This piece joins the push bar of a miniature cart to its wire frame at the right-hand end. The datum is the point where the bar's axis meets the plane of the frame's wire loop.

The loop is 1.8 mm wire, bent to a 3 mm centre-line radius about the bar's axis, with two legs that spread 7.3 degrees each side as they go down. The bar comes from the left. It is 4.4 mm thick with two raised rings of 4.6, and its end stops 3.6 mm short of the datum. A 4 mm tip with a flat, 1.4 mm below the axis, runs on to 0.3 mm past it and locks into the loop. Below the axis the tip's end slopes back as a lead-in, to 0.9 mm short of the datum at the flat, and the loop's wire rides over it. Above the axis it is square and catches the wire.

Your part goes on from above by hand press, after plating, with no glue. It is already on the bar by then, slides 1.2 mm out along it while the wire passes the tip, and is pressed home again. It must not rattle or turn under 5 N, and may reach 8 mm to the right of the datum. In blue, 200,000 a year.

I mould it in polypropylene as a round-topped block, 6.8 mm wide, with a collar for the bar. It ends 3.6 mm to the right of the datum.

A slot open at the bottom takes the loop and follows its spreading legs, and those two legs keep the cap from turning. The slot starts at the wire's 1.8 mm and opens with 1 degree of draft, which alone would let the cap rattle. So a 3 mm wide rib on each wall narrows it to 1.6 mm at the crown of the bend and grips the wire, with a lead-in below.

The collar is 7.6 mm across. Its 4.35 mm socket is 5 mm deep and crushes the bar's rings. Beyond it a keyed hole, 0.1 mm larger than the tip, lets the tip through into the loop and holds its flat downward.

The mould parts through the bar's axis. The core forms the slot, and one slide forms socket and keyed hole.

The model, in CadQuery:

```python
"""Right cap. The right (1) or left (-1) cap, about the point where the bar's axis meets the hairpin."""

from math import asin, atan2, cos, degrees, hypot, radians, sin, sqrt, tan
import cadquery as cq

MESH_D = 1.6
BELT_D = 1.8
FRAME_D = 1.8
SET_DOWN = 0.3  # crossed wires sink into each other at a resistance weld
BEND_R = 3
SLOPE = 5.5
FLOOR_Y, FLOOR_Z, FLOOR_L, WALL_H = 4, 41.8, 88, 29.8
LOWER_Z, LOWER_L, LOWER_FRONT_W, LOWER_REAR_W = 64.4, 95, 50.5, 67.5
UPPER_L, UPPER_FRONT_W, UPPER_REAR_W = 103, 52, 74.2
HAIRPIN_X = 38.9
POST_AT, STAY_UPPER_AT, STAY_LOWER_AT = 1, 13.5, 16.5  # crossings, from the belts' tails
BAR_Y = -12.5
BAR_Z = 114.8
BAR_FREE = 60.6
CAP_R, CAP_T, CAP_L, CAP_SKEW, CAP_EDGE_R, CAP_DRAFT, HANDLE_W = 6.2, 6.8, 9.7, 16, 0.9, 2, 85
COLLAR_D, COLLAR_CHAMFER = 7.6, 1.1
SOCKET_D = 4.35
SOCKET_L = 5
PIN_D = 4
PIN_FLAT = 1.4
PIN_PLAY = 0.1
GRIP, GRIP_W = 0.2, 3  # interference and width of the ribs that steady each cap on its hairpin
DRAFT = 1
LEAD_IN = 20


def crossing(a, b):
    """Distance between the centres of two wires that are welded across each other."""
    return (a + b) / 2 - SET_DOWN


def point(place, x=0, y=0, z=0):
    return cq.Vector(*(place * cq.Location(cq.Vector(x, y, z))).toTuple()[0])


FLOOR = cq.Location((0, FLOOR_Y, FLOOR_Z), (1, 0, 0), SLOPE)
WALL = FLOOR * cq.Location((0, FLOOR_L, 0), (1, 0, 0), -2 * SLOPE)
BELT_GAP = crossing(MESH_D, BELT_D)
UPPER = WALL * cq.Location(cq.Vector(0, BELT_GAP, WALL_H))
LOWER = cq.Location(point(WALL, y=BELT_GAP, z=(LOWER_Z - point(WALL).z) / cos(radians(SLOPE))))
UPPER_SIDE = [(UPPER_FRONT_W / 2, 0), (UPPER_REAR_W / 2, -UPPER_L)]
LOWER_SIDE = [(LOWER_FRONT_W / 2, 0), (LOWER_REAR_W / 2, -LOWER_L)]
UPPER_AXIS, LOWER_AXIS = ((point(place, *tail), (point(place, *corner) - point(place, *tail)).normalized())
                          for place, (corner, tail) in ((UPPER, UPPER_SIDE), (LOWER, LOWER_SIDE)))


def handle_leg(lower_at, upper_at):
    """Where a leg of the handle frame crosses the lower belt, and where it bends back above the upper one."""
    low, high = (position + direction * at + cq.Vector(crossing(BELT_D, FRAME_D) / direction.y, 0, 0)
                 for (position, direction), at in ((LOWER_AXIS, lower_at), (UPPER_AXIS, upper_at)))
    return low, low + (high - low) * ((HAIRPIN_X - low.x) / (high.x - low.x))


def hairpin_lean(kink, side):
    """Backward lean of the hairpin's leg that runs from a kink to the bend round the bar's axis."""
    back, up = kink.y - BAR_Y, BAR_Z - kink.z
    return degrees(atan2(back, up) + side * asin(BEND_R / hypot(back, up)))


POST_KNEE, POST_KINK = handle_leg(POST_AT, POST_AT)
STAY_CROSS, STAY_KINK = handle_leg(STAY_LOWER_AT, STAY_UPPER_AT)
HAIRPIN_TAPER = (hairpin_lean(STAY_KINK, -1) - hairpin_lean(POST_KINK, 1)) / 2


def pin_section(play=0):
    """Section of the bar's tip. Its flat keeps the lead-in downward and both caps in line."""
    radius, flat = (PIN_D + play) / 2, PIN_FLAT + play / 2
    half = sqrt(radius**2 - flat**2)
    return cq.Workplane("YZ").moveTo(half, -flat).threePointArc((0, radius), (-half, -flat)).close()


def round_top(radius, spread, depth):
    """An outline with a round top about the origin, and flanks that spread downward."""
    c, s = cos(radians(spread)), sin(radians(spread))
    top_y, top_z = radius * c, radius * s
    foot_y, foot_z = top_y + depth * s, top_z - depth * c
    return (
        cq.Workplane("YZ")
        .moveTo(foot_y, foot_z)
        .lineTo(top_y, top_z)
        .threePointArc((0, radius), (-top_y, top_z))
        .lineTo(-foot_y, foot_z)
        .close()
    )


def hairpin_slot():
    """The room for the hairpin in a cap. A rib on each wall grips the crown of the bend."""
    half, depth = FRAME_D / 2, CAP_L + CAP_R
    land, land_z = half - GRIP / 2, BEND_R - half
    top, foot = BEND_R + half, half + depth * tan(radians(DRAFT))
    walls = (
        cq.Workplane("XZ")
        .polyline([(-half, top), (half, top), (foot, top - depth), (-foot, top - depth)])
        .close()
        .extrude(depth, both=True)
    )
    rib = (
        cq.Workplane("XZ")
        .polyline([
            (FRAME_D, CAP_R),
            (land, CAP_R),
            (land, land_z),
            (FRAME_D, land_z - (FRAME_D - land) / tan(radians(LEAD_IN))),
        ])
        .close()
        .extrude(GRIP_W / 2, both=True)
    )
    return (
        round_top(BEND_R + half, HAIRPIN_TAPER, depth)
        .extrude(FRAME_D, both=True)
        .intersect(walls)
        .cut(rib)
        .cut(rib.mirror("YZ"))
    )


side = 1

middle, collar_end, depth = (HANDLE_W - CAP_T) / 2 - HAIRPIN_X, BAR_FREE / 2 - HAIRPIN_X, CAP_L + CAP_R

# draft each way from the parting line
upper = CAP_T / 2 - depth * tan(radians(DRAFT))
lower = CAP_T / 2 - depth * tan(radians(CAP_DRAFT))
drafted = (
    cq.Workplane("XZ")
    .polyline([
        (CAP_T / 2, 0),
        (upper, depth),
        (-upper, depth),
        (-CAP_T / 2, 0),
        (-lower, -depth),
        (lower, -depth),
    ])
    .close()
    .extrude(depth, both=True)
)
below = (
    cq.Workplane("XY", origin=(0, 0, -CAP_L))
    .transformed(rotate=(-CAP_SKEW, 0, 0))
    .rect(3 * depth, 3 * depth)
    .extrude(-depth)
)
collar = (
    cq.Workplane("YZ", origin=(collar_end, 0, 0))
    .circle(COLLAR_D / 2)
    .extrude(-collar_end)
    .faces("<X")
    .chamfer(COLLAR_CHAMFER)
    .edges("%CIRCLE")
    .edges(">>X[1]")
    .fillet(CAP_EDGE_R)
)
socket = cq.Workplane("YZ", origin=(collar_end, 0, 0)).circle(SOCKET_D / 2).extrude(SOCKET_L)

cap = (
    round_top(CAP_R, -DRAFT, depth)
    .extrude(CAP_T, both=True)
    .intersect(drafted)
    .edges("not (|X or |Y)")
    .fillet(CAP_EDGE_R)
    .translate((middle, 0, 0))
    .cut(below)
    .union(collar)
    .cut(socket)
    .cut(pin_section(PIN_PLAY).extrude(collar_end))
    .cut(hairpin_slot())
)

result = cap if side > 0 else cap.mirror("YZ")
```
